Each of the two 200 A cable connections on an oil-filled street transformer needs an insulating body that carries a 20 mm copper conductor through the earthed 5 mm tank plate at 7,200 V (95 kV impulse) and holds back oil at 0.07 N/mm². Measured forward from the plate's outer face, the plug-in IEEE 386 insert, which has an earthed jacket, needs a neck 62 mm across at 16 mm and 60 mm at its mouth at 46 mm, with a cone inside from 42 mm at the mouth to 32 mm at -2 mm, where the conductor ends; the conductor narrows to 15 mm between -44 and -24 mm and must be bare behind -85 mm. The plate's hole is 65 mm, its 4 mm gasket is 80 mm across and works at 3.2 mm, and a clamp presses at 16 mm, from 85 mm diameter outward; we need 2,400 a year.

This body has to be insulation, oil seal and socket at once. I cast epoxy round the conductor under pressure, which leaves no joint between two insulators for oil to creep through. The resin fills the conductor's waist, so the conductor can't be pulled out.

At the plate's rear edge the body is 63.3 mm across, so (63.3 - 20) / 2 = 21.7 mm of epoxy surrounds the copper. Behind the plate it tapers to 34 mm, and about 89 mm of surface lies between the plate and bare copper.

The 92 mm flange has a recess 3.2 mm deep for the gasket. Its outer rim stands on the plate, so the clamp can't squeeze the gasket by more than a fifth. The clamp presses almost straight above that rim and hardly bends the flange.

All outer faces narrow away from the flange, and the cone opens forward, so the mould parts along the axis. A semiconducting coat on neck and flange meets the insert's jacket and is earthed through the clamp.

The part in build123d (millimetres):

```python
"""Bushing well. A semiconducting coat on its neck and flange is the shield that the insert's jacket meets; the clamp earths it."""

from build123d import *

GASKET_SET = 3.2
UNC_3_8 = (9.5, 25.4 / 16)
UNC_1_2 = (12.7, 25.4 / 13)
TAP_DRILLS = {UNC_3_8: 8, UNC_1_2: 10.8}
M10 = (10, 1.5)
WELL_HOLE = 65
WELL_FLANGE, WELL_MOUTH, WELL_DEPTH, WELL_TAIL = 16, 46, 48, -90  # cavity and tail
WELL_FLOOR = WELL_MOUTH - WELL_DEPTH
WELL_END_L = 20
WELL_WAIST = (-44, -24)
WELL_DRILLED = 20
WELL_TAPPED = 17.5
WELL_ROD_D = 20
WELL_FLANGE_D = 92
WELL_SEAT_D = 86
WELL_NECK_D = 62
WELL_CONE = (42, 32)
WELL_TAIL_SHAPE = [(17, WELL_TAIL + 5), (20, -48), (31, -22)]  # radius and z


def threaded(thread, tip, shoulder):
    """The outline of a threaded end: the chamfer at its tip and the relief at its shoulder."""
    r, pitch = thread[0] / 2, thread[1]
    root, way = round(r - 0.7 * pitch, 2), 1 if shoulder > tip else -1
    relief = shoulder - way * round(1.6 * pitch, 1)
    return [(root, tip), (r, tip + way * (r - root)), (r, relief - way * (r - root)), (root, relief), (root, shoulder)]


def half_section(*points):
    """A turned piece's outline as (radius, z)."""
    with BuildSketch(Plane.XZ) as section:
        Polygon(*points, align=None)
    return section.sketch


def tap_drill(thread):
    return TAP_DRILLS.get(thread, round(thread[0] - thread[1], 1))


def waist(r, low, high):
    return [(r, low), (r - 2.5, low + 5), (r - 2.5, high - 5), (r, high)]


def make_well_conductor(tapped=True):
    """The load-break insert seats on its face, which carries the current; the waist and a knurl, which isn't drawn, key it in the resin."""
    r, end = WELL_ROD_D / 2, WELL_TAIL - WELL_END_L
    with BuildPart() as conductor:
        revolve(half_section((0, end), *threaded(M10, end, WELL_TAIL), (r - 0.5, WELL_TAIL), (r, WELL_TAIL + 0.5), *waist(r, *WELL_WAIST),
                             (r, WELL_FLOOR), (0, WELL_FLOOR)), Axis.Z)
        if tapped:
            with Locations((0, 0, WELL_FLOOR)):
                CounterBoreHole(tap_drill(UNC_3_8) / 2, UNC_3_8[0] / 2, WELL_TAPPED, WELL_DRILLED)
    return conductor.part


seat, flange, neck, mouth, floor = (d / 2 for d in (WELL_SEAT_D, WELL_FLANGE_D, WELL_NECK_D, *WELL_CONE))
with BuildPart() as well:  # the rim of its flange stands on the plate and stops the gasket's squeeze
    revolve(half_section((0, WELL_TAIL_SHAPE[0][1]), *WELL_TAIL_SHAPE, (WELL_HOLE / 2 - 0.5, GASKET_SET), (seat - 0.5, GASKET_SET), (seat, 0), (flange, 0),
                         (flange - 0.5, WELL_FLANGE), (neck, WELL_FLANGE), (neck - 1, WELL_MOUTH), (mouth, WELL_MOUTH), (floor, WELL_FLOOR), (0, WELL_FLOOR)), Axis.Z)
    fillet(well.edges().filter_by(GeomType.CIRCLE).group_by(Axis.Z)[-1], 1.5)
    add(make_well_conductor(tapped=False), mode=Mode.SUBTRACT)

result = well.part
```
